- Closes the service opening under a robot's base, which bolts flat to a pedestal.
- Datum: the base's turning axis and the foot's underside, X forward. A recess 5 mm deep surrounds the opening. Its outline is the tangent envelope of three circles: radius 83.5 at the axis, and 23.5 at (-88, ±28). The opening's outline runs 11.5 mm inside it, and the seal's groove takes the first 3 mm round the opening.
- M4 threads in the recess floor: five on a 78 mm radius at 0, ±45 and ±90 degrees, and three at (-55, ±61.5) and (-106, 0).
- A foam seal lies in its own groove in that floor, inside the threads, and needs a flat face pressed against the floor.
- Screw heads inside the base hang to within 1 mm of the floor's level.
- Nothing may stand below the foot.
- The base must survive 1 m of water, about 10 kPa. 4,000 a year.

The recess has to hold plate and screw heads together. An M4 button head is 2.2 mm high, so a 2 mm plate leaves 0.8 mm to the pedestal. A 3 mm plate would put the heads 0.2 mm below the foot.

Two millimetres is also stiff enough. The floor carries it outside the groove, and a circle 184 mm across encloses all that is left free. Taken as a disc of that size and supported at its edge, it bows about 0.3 mm under 10 kPa, and the screws inside are 1 mm away.

The outline follows the recess with 0.5 mm of play all round. Eight 4.5 mm holes match the threads. They lie outside the foam, so they need no sealing of their own. The plate is flat with no bends or threads: DC01 sheet, laser cut and then zinc plated, since its underside stays damp against the pedestal.

The model, in build123d:

```python
"""Bottom plate. Its underside is z = 0, which lies 3 mm above the foot's underside."""

import math
from build123d import *

def ring(pcd, count, start=0):
    return [(pcd / 2 * math.cos(a), pcd / 2 * math.sin(a)) for k in range(count) for a in [math.radians(start + 360 * k / count)]]


HATCH = [(0, 0, 72), (-88, 28, 12), (-88, -28, 12)]
HATCH_LEDGE = 11
HATCH_SHEET = 2
HATCH_SCREWS = [*ring(156, 8)[:3], (-55, 61.5), (-106, 0), (-55, -61.5), *ring(156, 8)[6:]]
CLEAR = {3: 3.4, 4: 4.5, 5: 5.5}


def band(circles, inset=0):
    """The closed outline of tangents and arcs that runs anticlockwise round circles (x, y, radius)."""
    rings = [(Vector(x, y), r - inset) for x, y, r in circles]
    spans = []
    for (a, ra), (b, rb) in zip(rings, rings[1:] + rings[:1]):
        turn = math.atan2((b - a).Y, (b - a).X) - math.acos((ra - rb) / (b - a).length)
        out = Vector(math.cos(turn), math.sin(turn))
        spans.append((a + out * ra, b + out * rb))
    edges = []
    for (start, end), (onward, _) in zip(spans, spans[1:] + spans[:1]):
        edges += [Edge.make_line(start, end), Edge.make_tangent_arc(end, end - start, onward)]
    return Wire(edges)


with BuildPart() as plate:
    with BuildSketch():
        add(Face(band(HATCH, -HATCH_LEDGE)))
        with Locations(HATCH_SCREWS):
            Circle(CLEAR[4] / 2, mode=Mode.SUBTRACT)
    extrude(amount=HATCH_SHEET)

result = plate.part
```
